Design the right body of compact binoculars, 100,000 a year. Datum: hinge axis, z up from the objective end, this half at -x.

- It folds 44° against the left half on an 8 mm pin. The left half's knuckles, up to 11.8 mm across, fill z 21 to 26.9 and 33 to 39. Springs clamp the stack, up to z 44.7, with 150 N. The pin, with flats 6.1 mm apart from z 40.1 up, mustn't turn here.
- An objective cell slides 3.2 mm forward and 0.8 back along (-19.1, 4.7): 25.92 mm across at z 4.5 to 10.9, 23.92 up to 27.7. Its 6 mm arm, at z 13.4 to 16.2, brings 0.3 N m from the hinge.
- Two prisms hang from the cover at z 29.1 to 55.9 and carry the beam from the cell's axis to the eyepiece's, at (-35.5, 13).
- The eyepiece cover joins at z 57, 44.7 round the knob, with 2.2 x 16 screws, heads at z 60, at (-36.5, 24.9) and (-43.1, 3.9).
- A doubled 1.5 mm wrist cord pulls 50 N.

Expect showers.

The shape is closed, full of bosses and wanted in quantity, so I mould it in ABS with 2.1 mm walls. Two knuckles fill the gaps that the left half leaves. They are reamed to 8 mm in line, and the top one ends in a slot 6.2 mm wide that holds the pin's flats.

The cell runs in two reamed bores, 26 mm near the front and 24 mm further up, with relief between them. Two short bores far apart guide it better than one short one. A slot 6.2 mm wide at its top lets the arm through and takes the knob's torque.

The cover's screws form their threads in bosses with a 1.8 mm pilot, cored on below the screw to keep the plastic even. A lip inside the rim laps the joint against rain.

The cord's lug is 3 mm thick with a 2.2 by 5.8 mm slot. A pull square to the lug bends the two webs beside the slot, 25 N each: 25 × 2.8/2.4 = 29 MPa, about two thirds of yield.

CAD program (FreeCAD, mm):

```python
"""Right shell, drawn at +x and mirrored to its place at -x in the last line."""

from math import atan2, cos, degrees, exp, radians, sin, tan
import FreeCAD as App
import Part
from FreeCAD import Vector


def polar(radius, angle):
    return Vector(radius * cos(radians(angle)), radius * sin(radians(angle)), 0)


ORIGIN, UP = Vector(0, 0, 0), Vector(0, 0, 1)
EYE = Vector(35.5, 13, 0)  # eyepiece axis
PRISM_STEP, PRISM_ANGLE = 13, 72  # each prism shifts the beam by one step
CORNER = EYE - polar(PRISM_STEP, PRISM_ANGLE - 90)
OBJECTIVE = CORNER - polar(PRISM_STEP, PRISM_ANGLE)
ARM_ANGLE = degrees(atan2(OBJECTIVE.y, OBJECTIVE.x))
REACH = OBJECTIVE.Length
WALL, DRAFT, PLAY = 2.1, 0.6, 0.1
FRONT, SEAM = -10.7, 0.4  # the flat face, and the gap in it
FOLD = 44  # the V behind the hinge
LOBE_R, REAR_R, FOOT_R = 15.4, 12, 16.2
FLAT_X, WAIST = 22, [(29, -9.4), (36, -3.9)]
SCALLOP_W, SCALLOP_DEEP, SCALLOP_FADE = 17, 2.2, 5
ARCH_R, ARCH_HIGH = 70, 1
RIM_Z, DIP_Z, DIP_X, DIP_BACK = 57, 44.7, 25.6, 13.5
FLOOR_Z = 3.5
TONGUE_Z = 58.2
TONGUE_IN = 1.25
LUG_X, LUG_Y, LUG_Z, LUG_T, SLOT = 56.2, 13.5, 48, 3, (2.2, 5.8)
SCREW_R = 11.9
SCREW_ANGLES = (85, -50)
BOSS_D = 4.4
SCREW_HOLE = 2.4
PILOT_D = 1.8
PILOT_Z = 50.5
CORED_Z = 31
SKIN = 1.4
KNUCKLE_Z, KNUCKLE_R, CHANNEL_R, HINGE_WALL_R = 21, 6, 6.25, 7.7
RIGHT_KNUCKLES = [(27, 32.7), (39, DIP_Z)]  # the lower one also meets the left half's under the springs' load, so that the halves creep alike and stay parallel
PIN_D = 8
PIN_FLAT = 3.05
KEY_Z = 40.5
LIP_X, PAD_Z, PAD = 4, 34, (2.4, 14)  # the solid edge at the seam, and its stop pad
FAR = 0.8
ARM_W = 6
GUIDE_D = 26
GUIDE_Z = 13
BAND_D = 24
BAND_Z = 24.5
CELL_TOP_Z = 27.7
SKIRT_ROOM_Z, WEDGE = CELL_TOP_Z + FAR + 0.5, (12.8, -8)


def lean(height, angle=DRAFT):
    return height * tan(radians(angle))


def cone(at, d, z0, z1, angle=DRAFT):
    """A drafted round, d across at z0, that narrows toward z1."""
    base = Vector(at[0], at[1], z0)
    axis = Vector(0, 0, 1 if z1 > z0 else -1)
    high = abs(z1 - z0)
    if angle:
        return Part.makeCone(d / 2, d / 2 - lean(high, angle), high, base, axis)
    return Part.makeCylinder(d / 2, high, base, axis)


def polygon(points):
    return Part.makePolygon([*points, points[0]])


def prism(points, along):
    return Part.Face(polygon(points)).extrude(along)


def block(length, width, z0, z1):
    """A drafted block, length by width at z0, that widens toward z1."""
    wider = 2 * lean(abs(z1 - z0))
    ends = []
    for x, y, z in [(length / 2, width / 2, z0), ((length + wider) / 2, (width + wider) / 2, z1)]:
        ends.append(polygon([Vector(-x, -y, z), Vector(x, -y, z), Vector(x, y, z), Vector(-x, y, z)]))
    return Part.makeLoft(ends, True, True)


def beyond(x):
    """All that lies on the far side of x from the seam."""
    return Part.makeBox(100, 100, 100, Vector(x, -50, -20))


def edge_at(shape, point):
    """The edge whose middle is nearest to the point."""
    return min(shape.Edges, key=lambda edge: edge.CenterOfMass.distanceToPoint(point))


def on_v(radius, y):
    """The x of a round of that radius which touches the face of the V."""
    return (radius + y * sin(radians(FOLD / 2))) / cos(radians(FOLD / 2))


SCREWS = [EYE + polar(SCREW_R, angle) for angle in SCREW_ANGLES]


def boss(angle):
    """One of the cover's two screw bosses in the shell."""
    x0, x1 = SCREW_R, SCREW_R + 4
    ends = []
    for r, z in [(BOSS_D / 2, TONGUE_Z), (BOSS_D / 2 + lean(TONGUE_Z), 0)]:
        ends.append(Part.Wire([
            Part.makeLine(Vector(x0, r, z), Vector(x1, r, z)),
            Part.Arc(Vector(x1, r, z), Vector(x1 + r, 0, z), Vector(x1, -r, z)).toShape(),
            Part.makeLine(Vector(x1, -r, z), Vector(x0, -r, z)),
            Part.Arc(Vector(x0, -r, z), Vector(x0 - r, 0, z), Vector(x0, r, z)).toShape(),
        ]))
    return Part.makeLoft(ends, True, True).rotated(ORIGIN, UP, angle).translated(EYE)


def walk(edges, count):
    """Points and directions at even steps along a chain of edges."""
    step = sum(edge.Length for edge in edges) / count
    steps = []
    for k in range(count + 1):
        far, chain = k * step, list(edges)
        while len(chain) > 1 and far > chain[0].Length:
            far -= chain.pop(0).Length
        edge = chain[0]
        u = edge.getParameterByLength(min(far, edge.Length))
        steps.append((edge.valueAt(u), edge.tangentAt(u)))
    return steps


def plans(count=36):
    """Points and directions round a half, from the seam to the V: at the objective end, and at the rim."""
    start = Vector(-1, FRONT, 0)
    y = FRONT + FOOT_R
    heel = Vector(on_v(FOOT_R, y), y, 0)
    toe = Vector(heel.x, FRONT, 0)
    foot = [
        Part.makeLine(start, toe),
        Part.Arc(toe, heel + polar(FOOT_R, 45 - FOLD / 4), heel + polar(FOOT_R, 180 - FOLD / 2)).toShape(),
    ]
    y = EYE.y + LOBE_R - REAR_R
    rear = Vector(on_v(REAR_R, y), y, 0)
    flat = Vector(FLAT_X, FRONT, 0)
    lobe, top = EYE + polar(LOBE_R, -60), EYE + polar(LOBE_R, 90)
    back = Vector(rear.x, EYE.y + LOBE_R, 0)
    waist = Part.BSplineCurve()
    waist.interpolate(
        Points=[flat, *[Vector(x, y, 0) for x, y in WAIST], lobe],
        InitialTangent=Vector(1, 0, 0),
        FinalTangent=polar(1, 30),
    )
    rim = [
        Part.makeLine(start, flat),
        waist.toShape(),
        Part.Arc(lobe, EYE + polar(LOBE_R, 15), top).toShape(),
        Part.makeLine(top, back),
        Part.Arc(back, rear + polar(REAR_R, 135 - FOLD / 4), rear + polar(REAR_R, 180 - FOLD / 2)).toShape(),
    ]
    return [walk(edges, count) for edges in (foot, rim)]


PLANS = plans()


def section(z, inset, grown=None):
    """The outline of a half at z: it swells from the objective end to the rim, with a scallop at the foot of the seam."""
    grown = grown or 1 - (1 - min(z / RIM_Z, 1)) ** 2
    points = []
    for (p, s), (q, t) in zip(*PLANS):
        along = (s + (t - s) * grown).normalize()
        point = p + (q - p) * grown + Vector(-along.y, along.x, 0) * inset
        if point.y < 0 and point.x < SCALLOP_W:
            point = point + Vector(0, SCALLOP_DEEP * exp(-z / SCALLOP_FADE) * cos(radians(90 * point.x / SCALLOP_W)) ** 2, 0)
        points.append(point + Vector(0, 0, z))
    apex = Vector(on_v(inset, -3), -3, z)
    flank = Part.BSplineCurve()
    flank.interpolate(Points=points, Parameters=[float(k) for k in range(len(points))])
    return Part.Wire([flank.toShape(), Part.makeLine(points[-1], apex), Part.makeLine(apex, points[0])])


def hull(inset=0, z0=0, z1=RIM_Z, rows=15):
    levels = [z0 + (z1 - z0) * k / (rows - 1) for k in range(rows)]
    return Part.makeLoft([section(z, inset + lean(RIM_Z - z)) for z in levels], True, False, False, 8)


def hood(inset, z0, z1):
    return Part.makeLoft([section(z, inset + lean(z - RIM_Z, 0.8), 1) for z in (z0, z1)], True, True)


def below_rim():
    """All that lies under the joint of shell and cover, which dips round the knob."""
    back = [(DIP_BACK - 0.1, DIP_Z - 1.5), (60, DIP_Z - 1.5), (60, RIM_Z), (DIP_BACK + 0.8, RIM_Z)]
    back = prism([Vector(-40, y, z) for y, z in back], Vector(130, 0, 0))
    below = [(-40, DIP_Z), (DIP_X - 2.3, DIP_Z), (DIP_X, RIM_Z), (90, RIM_Z), (90, -30), (-40, -30)]
    below = prism([Vector(x, 60, z) for x, z in below], Vector(0, -120, 0))
    below = below.makeFillet(10, [edge_at(below, Vector(DIP_X - 2.3, 0, DIP_Z))])
    below = below.makeFillet(2.2, [edge_at(below, Vector(DIP_X, 0, RIM_Z))])
    return below.fuse(back).removeSplitter()


def tongue():
    # Laps the joint against rain and stray light, up to the wall of the hinge
    high = TONGUE_Z - RIM_Z
    below = below_rim()
    return (
        hood(TONGUE_IN, DIP_Z - 2, TONGUE_Z + 1)
        .common(below.translated(Vector(-high, -high, high)))
        .cut(below)
        .cut(cone((0, 0), 2 * (HINGE_WALL_R + 0.6), DIP_Z - 1, RIM_Z, 0))
        .common(beyond(LIP_X + 0.6))
    )


def arm_slot():
    return (
        block(REACH, ARM_W + 2 * PLAY, KNUCKLE_Z, -1)
        .translated(Vector(REACH / 2, 0, 0))
        .rotated(ORIGIN, UP, ARM_ANGLE)
    )


def guide():
    # The bore for the cell's head, and the one for its skirt, which shuts the prism room beyond the arm's slot
    r, band = GUIDE_D / 2, BAND_D / 2
    profile = [(0, -1), (r + 0.3, -1), (r + 0.3, 0), (r, 0.6), (r, GUIDE_Z), (r - 0.3, GUIDE_Z), (r - 0.45, KNUCKLE_Z),
               (band + 0.3, KNUCKLE_Z), (band, KNUCKLE_Z + 0.4), (band, SKIRT_ROOM_Z), (0, SKIRT_ROOM_Z)]
    bore = Part.Face(polygon([Vector(x, 0, z) for x, z in profile])).revolve(ORIGIN, UP, 360)
    # turned so that the seam edge falls in the arm's slot
    return bore.rotated(ORIGIN, UP, 180 + ARM_ANGLE).translated(OBJECTIVE)


def channel():
    # Room for the arms, and for the knuckles of the other half: below and between this half's own
    (z0, z1), (z2, z3) = RIGHT_KNUCKLES
    return [cone((0, 0), 2 * CHANNEL_R, z0, -1, -0.8), cone((0, 0), 2 * CHANNEL_R, z2, z1, 0)]


def lug():
    middle = Vector(LUG_X - 3.1, LUG_Y, (LUG_Z + RIM_Z) / 2)
    slot = Part.makeBox(SLOT[0], 4 * LUG_T, SLOT[1], middle - Vector(SLOT[0] / 2, 2 * LUG_T, SLOT[1] / 2))
    slot = slot.makeFillet(0.9, [edge for edge in slot.Edges if abs(edge.CenterOfMass.y - LUG_Y) < 0.01])
    plate = [(LUG_Y, RIM_Z), (LUG_Y + LUG_T, RIM_Z), (LUG_Y + LUG_T, LUG_Z), (LUG_Y + lean(RIM_Z - LUG_Z, 1), LUG_Z)]
    plate = prism([Vector(LUG_X - 7.5, y, z) for y, z in plate], Vector(7.5, 0, 0))
    ends = [edge_at(plate, Vector(LUG_X, LUG_Y + LUG_T / 2, z)) for z in (LUG_Z, RIM_Z)]
    return plate.makeFillet(2.4, ends).cut(slot)


# hinge wall, guide tube and screw bosses stand in the room
room = (
    hull(WALL, FLOOR_Z, TONGUE_Z + 1)
    .cut(cone((0, 0), 2 * HINGE_WALL_R, DIP_Z + 0.5, 0, -DRAFT))
    .cut(block(2 * LIP_X, 14, DIP_Z + 0.5, 0.5).translated(Vector(0, -7, 0)))
    .cut(cone(OBJECTIVE, BAND_D + 2 * WALL, BAND_Z, 0, -1))
    .cut(cone(OBJECTIVE, GUIDE_D + 3.2, GUIDE_Z, 0, -1))
    .cut(cone(WEDGE, 2 + 2 * lean(BAND_Z, 1), 0, BAND_Z, 1))  # blunts the corner between tube and flat face
)
for angle in SCREW_ANGLES:
    room = room.cut(boss(angle))

arch = Part.makeCylinder(ARCH_R, 60, Vector(0, 30, ARCH_HIGH - ARCH_R), Vector(0, -1, 0))
# the pads that meet when it is fully open
pad = Part.makeBox(1, *PAD, Vector(0, FRONT + 2.6 - PAD[0] / 2, PAD_Z - PAD[1] / 2))

shell = hull()
foot = min(shell.Faces, key=lambda face: face.CenterOfMass.z)
shell = (
    shell.makeFillet(0.6, [max(foot.Edges, key=lambda edge: edge.Length)])
    .cut(arch)
    .common(below_rim())
    .fuse(tongue())
    .common(beyond(SEAM / 2))
    .fuse(pad)
    .cut(room)
)
for z0, z1 in RIGHT_KNUCKLES:
    shell = shell.fuse(cone((0, 0), 2 * (KNUCKLE_R - lean(DIP_Z - z0, 1)), z0, z1, -1))
for space in [*channel(), guide(), arm_slot()]:
    shell = shell.cut(space)

skin = hull(SKIN)
for at in SCREWS:  # cored on past the screw, down to where the boss runs out in the wall
    shell = shell.cut(cone(at, SCREW_HOLE, PILOT_Z, TONGUE_Z, -DRAFT))
    shell = shell.cut(cone(at, PILOT_D, PILOT_Z, CORED_Z).common(skin))

shell = shell.cut(cone((0, 0), PIN_D, KNUCKLE_Z, KEY_Z, 0))  # reamed in line
# the pin stands still in this half, on its two flats
key = block(2 * PIN_FLAT + PLAY, 2 * PIN_D, KEY_Z, DIP_Z).common(cone((0, 0), PIN_D + PLAY, KEY_Z, DIP_Z, -DRAFT))
shell = shell.cut(key).fuse(lug()).removeSplitter()

result = shell.mirror(ORIGIN, Vector(1, 0, 0))
Part.show(result)
```
